A spraying drone's flat hub is closed round its edge by panels. This one faces the operator and carries the arming button.

- It stands upright between two horizontal plates, each 3 mm thick, with 50 mm between them.
- Both plates have slots of 3.2 × 20.3 mm, centred 50 mm to each side of the panel's middle.
- Arm fittings leave 171.5 mm of room along the panel.
- The button has an 8 mm threaded body and a nut behind. Its centre is 49 mm right of the panel's middle, seen from outside, and 2 mm below mid-height. It is pressed by thumb.
- Sun, rain, herbicide mist and daily rinsing; the joint all round will be bedded in sealant.
- The upper plate goes on last.
- 30 a year.

Nothing but a thumb loads this panel, so it can be plastic. ASA stands up to sun and rain, and 3 mm sheet fits the 3.2 mm slots. A router cuts the whole outline and the hole in one go, with no mould or die to pay for at 30 a year. A laser won't do: it melts the edges of ASA and drives off hydrogen cyanide.

Tabs do the fastening. Two tabs, 20 mm wide and 55 mm high overall, stand in both plates and end 0.5 mm inside their outer faces. The panel drops into the lower plate and is trapped when the upper one goes on.

Between the tabs the panel is 49.7 mm high, so 0.3 mm of play keeps it from propping the plates apart. At 170 mm long it leaves about 0.7 mm at each end for sealant. The button's hole is 8.2 mm.

The eight inner corners at the tabs' roots are drawn sharp, which a router can't cut. A 2 mm cutter leaves them with a 1 mm radius, and that would hold the panel almost 0.5 mm off each plate, more than its play allows. Before it is made, each corner needs a relief 2 mm wide and 1 mm deep, cut into the panel's edge right beside the tab; the sealant fills it.

CAD program (FreeCAD, mm):

```python
"""Front panel."""

import FreeCAD as App
import Part
from FreeCAD import Vector

PLATE, GAP = 3, 50
PANEL_T = 3
PANEL_W = 170
PANEL_PLAY = 0.3
TAB_W = 20
TAB_X = 50
SWITCH_AT, SWITCH_D = (49, -2), 8


def side_panel(*holes):
    """Seen from outside; its tabs stand in both plates."""
    part = Part.makeBox(PANEL_W, GAP - PANEL_PLAY, PANEL_T,
                        Vector(-PANEL_W / 2, -GAP / 2, 0))
    tab_l = GAP + 2 * PLATE - 1
    tabs = [Part.makeBox(TAB_W, tab_l, PANEL_T,
                         Vector(x - TAB_W / 2, -tab_l / 2, 0))
            for x in (TAB_X, -TAB_X)]
    part = part.multiFuse(tabs).removeSplitter()
    for (x, y), d in holes:
        part = part.cut(Part.makeCylinder(d / 2, PANEL_T + 2, Vector(x, y, -1)))
    return part


result = side_panel((SWITCH_AT, SWITCH_D + 0.2))
Part.show(result)
```
